Current for a clutch coil, 2.45 A at 24 V, passes from a fixed brush into this rotating part. The brush is 6 mm wide and rides at 200 mm diameter, its middle 5.5 mm from the clutch's rear face. The part surrounds a steel hub flange, 174 mm across, and must stay at least 1 mm from it; cast resin fills the space between them and a groove in the flange, 3 mm wide and 1 mm deep, its middle 5.5 mm from the rear face. An insulating washer lies in front, 9.5 mm from the rear face. The coil's lead arrives in a radial channel in the hub, 8 mm wide and 7 mm deep from the rear face. Speed is up to 2,000 rpm, in splashed oil. The yearly need is 400.

Brush wear decides the material: 42CrMo4, turned from tube, hardened, then ground on the track. The ring is 8 mm wide, and its 0.5 mm chamfers leave 7 mm flat for the 6 mm brush. A 178 mm bore leaves 2 mm of resin around the flange, twice what is asked.

Resin alone could let the ring creep along the axis, so a groove 3 mm wide and 1 mm deep in the bore gives it a rib to lock into. A recess 8 mm wide continues the hub's channel into the rear face for the solder joint. It ends at radius 96 mm, which leaves 4 mm of steel under the track. At 2,000 rpm the plain section sees about 3.4 MPa of hoop stress, and the recess several times that, still little for this steel.

The part in FreeCAD (millimetres):

```python
"""Slip ring. Its rear face lies on z = 0, 1.5 mm in front of the clutch's rear face; +z points to the front."""

import FreeCAD as App
import Part
from FreeCAD import Vector

EDGE = 0.5
RING_D, RING_W, RING_Z = 200, 8, 1.5
FLANGE_D, RING_BORE = 174, 178
LOCK_W, LOCK_DEPTH = 3, 1  # grooves in flange and ring that the cast insulation locks into
LOCK_Z = RING_Z + (RING_W - LOCK_W) / 2
LEAD_W, LEAD_DEPTH, LEAD_END_R, LEAD_ANGLE = 8, 7, 44, 90
SOLDER_R = 92


def ring(outside, inside, height, edge=0):
    """A plain ring that stands on z = 0, its four edges chamfered by edge."""
    part = Part.makeCylinder(outside / 2, height).cut(Part.makeCylinder(inside / 2, height))
    if edge:
        part = part.makeChamfer(edge, [e for e in part.Edges if isinstance(e.Curve, Part.Circle)])
    return part


def lead_channel():
    """The radial channel in the rear of hub and slip ring."""
    r = LEAD_W / 2
    a, b = Vector(LEAD_END_R, -r, 0), Vector(SOLDER_R, -r, 0)
    c, d = Vector(SOLDER_R, r, 0), Vector(LEAD_END_R, r, 0)
    slot = Part.Wire([
        Part.LineSegment(a, b).toShape(),
        Part.Arc(b, Vector(SOLDER_R + r, 0, 0), c).toShape(),
        Part.LineSegment(c, d).toShape(),
        Part.Arc(d, Vector(LEAD_END_R - r, 0, 0), a).toShape(),
    ])
    cutter = Part.Face(slot).extrude(Vector(0, 0, LEAD_DEPTH))
    return cutter.rotated(Vector(0, 0, 0), Vector(0, 0, 1), LEAD_ANGLE)


def lock_band():
    """The ribs of the cast insulation, which fill a groove in the flange and one in the slip ring."""
    band = ring(RING_BORE + 2 * LOCK_DEPTH, FLANGE_D - 2 * LOCK_DEPTH, LOCK_W)
    return band.translated(Vector(0, 0, LOCK_Z))


slip_ring = ring(RING_D, RING_BORE, RING_W, EDGE)
for cutter in (lock_band(), lead_channel()):
    slip_ring = slip_ring.cut(cutter.translated(Vector(0, 0, -RING_Z)))

result = slip_ring.removeSplitter()
Part.show(result)
```
